- Holds one motor of a folding quadcopter upright and folds 90° inward. Datum: the hinge pin's middle, on the motor axis.
- Motor: 6 x 14 mm can, its top 17.8 mm above the pin. It must pull out by hand. Its 3.6 x 1.2 mm plug leaves through the foot.
- Pin: 1.5 mm, between body walls about 8.8 mm apart.
- A return spring round the pin, 3.2 mm in diameter and 3.7 mm long, has one leg reaching 3.4 mm up.
- Upright stops: two ribs 1.8 mm above the pin, about 3 mm outboard.
- The body's rim falls from 4.1 to 1.7 mm above the pin, between 1.6 and 4.9 mm outboard.
- Folded, a catch tooth enters from the side facing the body's middle (the left, looking outboard), 13 to 14.2 mm from the pin. Its underside is 1.3 mm below pin height.
- Folded stop: the bare can lands in a saddle of the body, 14.4 to 17.4 mm from the pin.
- Loads: 10 N outward, 13.7 mm up; 20 N down the motor axis.
- 200,000 a year.

The tower is an octagon of 8.6 x 8.4 mm at its foot, just enough for a 6.05 mm bore and thin ABS walls. It is moulded, with slides for the pin holes.

Three sharp ribs, 5.9 mm across, grip the lowest 3.8 mm of the can. They hold the motor without glue, so it can be pulled out. A slot through the 2 mm floor passes the plug and then takes the spring's upper leg.

Two lugs, 2.1 mm wide and bored 1.7 mm, leave 4 mm between them for the spring. The neck's flat underside lands on the body's ribs, and the skirt follows the rim with a 0.1 mm gap.

The wall stops 4.1 mm below the top of the can, except on the outer side, where it runs on to guard the can. The catch slot is open at the top, so the tooth can slide out endways. A bevel inboard of it lets the pod click past the tooth.

CAD program (FreeCAD, mm):

```python
"""Pod A, upright. x points outboard and y along the pin; z = 0 lies 4.6 mm below the pin's middle."""

import math
import FreeCAD as App
import Part
from FreeCAD import Vector

PIN_Z = 4.6
TOP = 8.7
SKIN = 0.9
RIB_DRAFT = 0.6
CUP_U = 4.9
CUP_KNEE = 1.6
CUP_LOW = 6.3
POCKET_U = 3.8
POD_OUT, POD_IN, POD_V, POD_FLAT, POD_OUT_FLAT, POD_IN_FLAT = 4.5, 4.1, 4.2, 1.8, 1.6, 2
POD_BASE, POD_SHOULDER, POD_SKIRT, SKIRT_GAP, GUARD_U = 7.5, 18.3, 8.95, 0.1, 2
LUG_R, LUG_V, LUG_GAP, LUG_BORE = 1.9, 4.1, 2, 1.7
LUG_LIFT = 0.06  # the spring draws the pin to the low side of its bore, which lies so much higher
CATCH_U, CATCH_Z = (-1.6, 0.2), 14.4
NECK_Z, CHEEK_Z, BEVEL_V = 6.4, 4, 2.5
PLUG_SLOT_U = 0.1
LEAD_NOTCH = (2.9, 0.65)
MOTOR_D = 6
MOTOR_L = 14
MOTOR_TOP = 22.4
MOTOR_BORE = 6.05
MOTOR_GRIP = 2.8
MOTOR_SEAT = MOTOR_TOP - MOTOR_L
CRUSH_RIB, CRUSH_D = 0.4, 5.9  # the three sharp ribs hold a motor with about 20 N
COIL_WIRE = 0.4
COIL_R = 1.4
COIL_U = -0.15
CHEEK_U, LEG_U = COIL_U - COIL_R - COIL_WIRE / 2, COIL_U + COIL_R + COIL_WIRE / 2
UP = Vector(0, 0, 1)


def outline(corners, z, inset=0.0):
    """The start, middle, end, centre and turn of the arc at each corner (x, y) or (x, y, radius), anticlockwise, set in by inset.

    Only convex corners can have a radius."""
    points, arcs = [Vector(c[0], c[1], z) for c in corners], []
    for before, point, after, corner in zip(points[-1:] + points, points, points[1:] + points[:1], corners):
        come, go = (point - before).normalize(), (after - point).normalize()
        turn = come.getAngle(go)
        point = point + Vector(-come.y - go.y, come.x + go.x, 0) * (inset / (1 + come.dot(go)))
        radius = corner[2] - inset if len(corner) > 2 else 0
        reach = radius * math.tan(turn / 2)
        inward = (go - come).normalize()
        centre = point + inward * (radius / math.cos(turn / 2))
        arcs.append((point - come * reach, centre - inward * radius, point + go * reach, centre, turn if radius else 0))
    return arcs


def oblong(x0, x1, y0, y1):
    return [(x0, y0), (x1, y0), (x1, y1), (x0, y1)]


def drafted(corners, z0, z1, angle):
    """The outline extruded from z0 to z1; it narrows on the way by the draft angle, or widens if that is negative."""
    first = outline(corners, z0)
    last = outline(corners, z1, abs(z1 - z0) * math.tan(math.radians(angle)))
    faces = []
    for arcs in (first, last):
        edges = []
        for here, there in zip(arcs, arcs[1:] + arcs[:1]):
            start, middle, end, centre, turn = here
            if turn:
                edges.append(Part.Arc(start, middle, end).toShape())
            edges.append(Part.makeLine(end, there[0]))
        faces.append(Part.Face(Part.Wire(edges)))
    for i in range(len(corners)):
        start, middle, end, centre, turn = first[i]
        if turn:
            faces.append(Part.makeLine(start, last[i][0]).revolve(centre, UP, math.degrees(turn)))
        j = (i + 1) % len(corners)
        faces.append(Part.Face(Part.makePolygon([end, first[j][0], last[j][0], last[i][2], end])))
    return Part.makeSolid(Part.Shell(faces))


def rib(corners, tip, root):
    """A rib or boss of that size at its tip."""
    return drafted(corners, tip, root, -RIB_DRAFT)


def across(profile, y0, y1):
    """A profile of (x, z) points extruded along y."""
    points = [Vector(x, y0, z) for x, z in profile]
    return Part.Face(Part.makePolygon(points + points[:1])).extrude(Vector(0, y1 - y0, 0))


def rim_height(u):
    return TOP - (TOP - CUP_LOW) * (u - CUP_KNEE) / (CUP_U - CUP_KNEE)


def pod_underside(reach=8):
    """The room under the pod's tower, in which its skirt follows the rim of the cup."""
    low = rim_height(CUP_U) + SKIRT_GAP
    return across([(-reach, -1), (reach, -1), (reach, low), (CUP_U, low), (POCKET_U, rim_height(POCKET_U) + SKIRT_GAP), (CUP_KNEE - 0.2, POD_SKIRT + 0.1),
                   (CUP_KNEE - 0.2, POD_BASE), (-reach, POD_BASE)], -reach, reach)


def pod_opening():
    """The slot through the floor that passes the motor's plug and then takes the spring's moving leg, with a notch for the leads."""
    half = [(PLUG_SLOT_U, LUG_GAP), (LEG_U, LUG_GAP), (LEG_U, LEAD_NOTCH[1]), LEAD_NOTCH]
    return drafted([(u, -v) for u, v in half] + half[::-1], MOTOR_SEAT, NECK_Z - 0.1, -RIB_DRAFT)


def crush_rib():
    """A sharp rib that bites the foot of the motor can, and higher up only touches it."""
    bite, touch = CRUSH_RIB, CRUSH_RIB - (MOTOR_D - CRUSH_D) / 2
    sizes = [(MOTOR_SEAT, bite), (MOTOR_SEAT + MOTOR_GRIP + 1, bite), (MOTOR_SEAT + MOTOR_GRIP + 2, touch), (POD_SHOULDER - 1, touch), (POD_SHOULDER, 0.1)]
    x = CRUSH_D / 2 + CRUSH_RIB
    sections = []
    for z, size in sizes:
        points = [Vector(x + size, 0, z), Vector(x, size, z), Vector(x - size, 0, z), Vector(x, -size, z)]
        sections.append(Part.makePolygon(points + points[:1]))
    return Part.makeLoft(sections, True, True)


hand = 1

tower = [(POD_OUT, -POD_OUT_FLAT, 0.4), (POD_OUT, POD_OUT_FLAT, 0.4), (POD_FLAT, POD_V, 0.4), (-POD_FLAT, POD_V, 0.4), (-POD_IN, POD_IN_FLAT, 0.4),
         (-POD_IN, -POD_IN_FLAT, 0.4), (-POD_FLAT, -POD_V, 0.4), (POD_FLAT, -POD_V, 0.4)]
neck = [(CHEEK_U, -LUG_V + 0.3), (CUP_KNEE, -LUG_V + 0.3), (POCKET_U - 0.2, -POD_OUT_FLAT), (POCKET_U - 0.2, POD_OUT_FLAT), (CUP_KNEE, LUG_V - 0.3), (CHEEK_U, LUG_V - 0.3)]
part = drafted(tower, CUP_LOW, MOTOR_TOP, RIB_DRAFT)
part = part.cut(pod_underside())
part = part.cut(drafted(oblong(-8, GUARD_U, -8, 8), POD_SHOULDER, MOTOR_TOP + 1, -RIB_DRAFT))  # leaves the motor guard
part = part.fuse(drafted(neck, NECK_Z, POD_SKIRT + 0.3, 0)).removeSplitter()  # roof of the spring's cradle, and the pod's level stop
part = part.fuse(rib(oblong(CHEEK_U - SKIN, CHEEK_U, -LUG_GAP - 0.1, LUG_GAP + 0.1), CHEEK_Z, POD_BASE + 0.3)).removeSplitter()  # side of the cradle
for side in (1, -1):  # hinge lugs
    y, top = side * (LUG_V + 0.1), POD_SKIRT + 0.3
    left, right = Vector(-LUG_R, y, PIN_Z), Vector(LUG_R, y, PIN_Z)
    arc = Part.Arc(left, Vector(0, y, PIN_Z - LUG_R), right).toShape()
    sides = Part.makePolygon([right, Vector(LUG_R, y, top), Vector(-LUG_R, y, top), left])
    lug = Part.Face(Part.Wire([arc] + sides.Edges)).extrude(Vector(0, -side * (LUG_V - LUG_GAP + 0.3), 0))
    lug = lug.makeChamfer(0.5, [e for e in lug.Edges if abs(e.CenterOfMass.y - y) < 1e-4 and e.CenterOfMass.z < top - 0.1])
    lug = lug.common(drafted(oblong(-LUG_R - 0.05, LUG_R + 0.05, *sorted((side * LUG_GAP, side * LUG_V))), POD_SKIRT + 0.2, 0, RIB_DRAFT))
    part = part.fuse(lug).removeSplitter()
part = part.cut(pod_opening())
part = part.cut(Part.makeCylinder(MOTOR_BORE / 2, MOTOR_GRIP, Vector(0, 0, MOTOR_SEAT)))  # seat of the 6 mm motor can
lead = MOTOR_TOP + 1 - MOTOR_SEAT - MOTOR_GRIP
part = part.cut(Part.makeCone(MOTOR_BORE / 2, MOTOR_BORE / 2 + lead * math.tan(math.radians(RIB_DRAFT)), lead,
                              Vector(0, 0, MOTOR_SEAT + MOTOR_GRIP)))  # leads the motor in
for angle in (60, 180, 300):
    part = part.fuse(crush_rib().rotated(Vector(0, 0, 0), UP, angle))
part = part.removeSplitter()
part = part.cut(drafted(oblong(*CATCH_U, *sorted((hand * 2, hand * 5))), CATCH_Z, POD_SHOULDER + 1, -RIB_DRAFT))
bevel = [(CATCH_U[0], POD_SHOULDER), (CATCH_U[0], POD_SHOULDER + 1), (CATCH_U[0] - 2, POD_SHOULDER + 1), (CATCH_U[0] - 2, POD_SHOULDER - 2)]
part = part.cut(across(bevel, *sorted((hand * BEVEL_V, hand * 5))))  # meets the tooth's ramp
part = part.cut(Part.makeCylinder(LUG_BORE / 2, 3 * LUG_V, Vector(0, -1.5 * LUG_V, PIN_Z + LUG_LIFT), Vector(0, 1, 0)))

result = part.removeSplitter()
Part.show(result)
```
